Two linear guide blocks per side steer the steel mast of a robot lift. The mast is a welded tube with a 5 mm wall, neither flat nor thick enough to bolt them to. Design what goes between.

Measure from the mast's lower end and its centre line.
- The mast's face is 110 mm from its axis. The blocks' mounting faces must lie 124 mm from it.
- Block centres are 46 and 346 mm up, on the centre line. Each block is 90 mm wide, with a bearing body 70 mm long.
- Each takes four M8 screws, 52 mm apart along the mast and 72 mm across. They reach 9 mm beyond the mounting face.
- Both blocks must be aligned with each other sideways.
- The column's top opening passes 106 mm of width.

Each block pulls or pushes with up to 2 kN. One on each of two sides of the mast: 600 a year.

A single bar under both blocks lets one cut make them coplanar; two separate pads would each have to be matched. It is S235, so it welds to the mast, and measures 396 x 100 mm. That leaves 3 mm each side in the column's opening.

The bar is sawn from flat stock and welded on first. Only then is it milled, which removes the welding distortion. The face is cut down to 14 mm, leaving a shoulder 5 mm wide and 4 mm high along one edge. Its inner side lies 45 mm from the centre line, so both blocks are pushed against it and are in line without measuring.

Eight M8 threads go right through the 14 mm. The screws engage 9 mm, more than their diameter, and share 2 kN at 500 N each. Tapping into the tube's 5 mm wall would give only four turns.

CAD program (build123d, mm):

```python
"""Block pad."""

from collections import namedtuple
from functools import cache
from build123d import *

class Sizes:
    """A named set of sizes."""

    def __init__(self, **sizes):
        self.__dict__.update(sizes)


PITCH = {3: 0.5, 4: 0.7, 5: 0.8, 6: 1, 8: 1.25, 10: 1.5, 12: 1.75, 20: 2.5}
TAP_DRILL = {3: 2.5, 4: 3.3, 5: 4.2, 6: 5, 8: 6.8, 10: 8.5, 12: 10.2, 20: 17.5}
DRILL_POINT = 0.3  # 118 degrees, times the diameter
MAST_Z0 = 280
PAD_W, PAD_T, PAD_L, PAD_SHOULDER = 100, 14, 396, 4
GUIDE = Sizes(w=28, h=26, length=916, z0=267, pitch=80, holes=12, height=42, block_w=90, block_l=98, body_l=70, flange=16, across=72, along=52)  # HGR30 rail and HGW30 block
BLOCK_Z = (326, 626)
ON = (Align.CENTER, Align.CENTER, Align.MIN)
UNDER = (Align.CENTER, Align.CENTER, Align.MAX)
Holes = namedtuple("Holes", "kind plane at d depth through fine", defaults=(True, None))


def above(z):
    return Plane.XY.offset(z)


def cut(groups):
    """Cuts groups of holes into the part that is being built."""
    for h in groups:
        with Locations(*[h.plane.location * Pos(x, y) for x, y in h.at]):
            if h.kind == "sink":
                Cone(h.d / 2 - h.depth, h.d / 2, h.depth, align=UNDER, mode=Mode.SUBTRACT)
            else:
                Cylinder(h.d / 2, h.depth, align=UNDER, mode=Mode.SUBTRACT)
            if h.kind == "tap" and not h.through:
                Cylinder(TAP_DRILL[h.d] / 2, h.depth + 2 * PITCH[h.d], align=UNDER, mode=Mode.SUBTRACT)
            if h.kind == "ream" and not h.through:
                with Locations((0, 0, -h.depth)):
                    Cone(0, h.d / 2 - 0.1, DRILL_POINT * h.d, align=UNDER, mode=Mode.SUBTRACT)


def block(x0, x1, y0, y1, z0, z1, mode=Mode.ADD):
    with Locations(((x0 + x1) / 2, (y0 + y1) / 2, z0)):
        Box(abs(x1 - x0), abs(y1 - y0), z1 - z0, align=ON, mode=mode)


BLOCK_SCREWS = [(x * GUIDE.along / 2, y * GUIDE.across / 2) for x in (-1, 1) for y in (-1, 1)]
PAD_HOLES = [Holes("tap", above(PAD_T), [(z - MAST_Z0 + x, y) for z in BLOCK_Z for x, y in BLOCK_SCREWS], 8, PAD_T)]


@cache
def make_block_pad():
    """Both blocks lie against its shoulder. x runs up the mast from its lower end, y across from its centre line, and z out from its face, 110 from its axis."""
    with BuildPart() as pad:
        block(0, PAD_L, -PAD_W / 2, PAD_W / 2, 0, PAD_T)
        block(0, PAD_L, GUIDE.block_w / 2, PAD_W / 2, PAD_T, PAD_T + PAD_SHOULDER)
        cut(PAD_HOLES)
    return pad.part


result = make_block_pad()
```
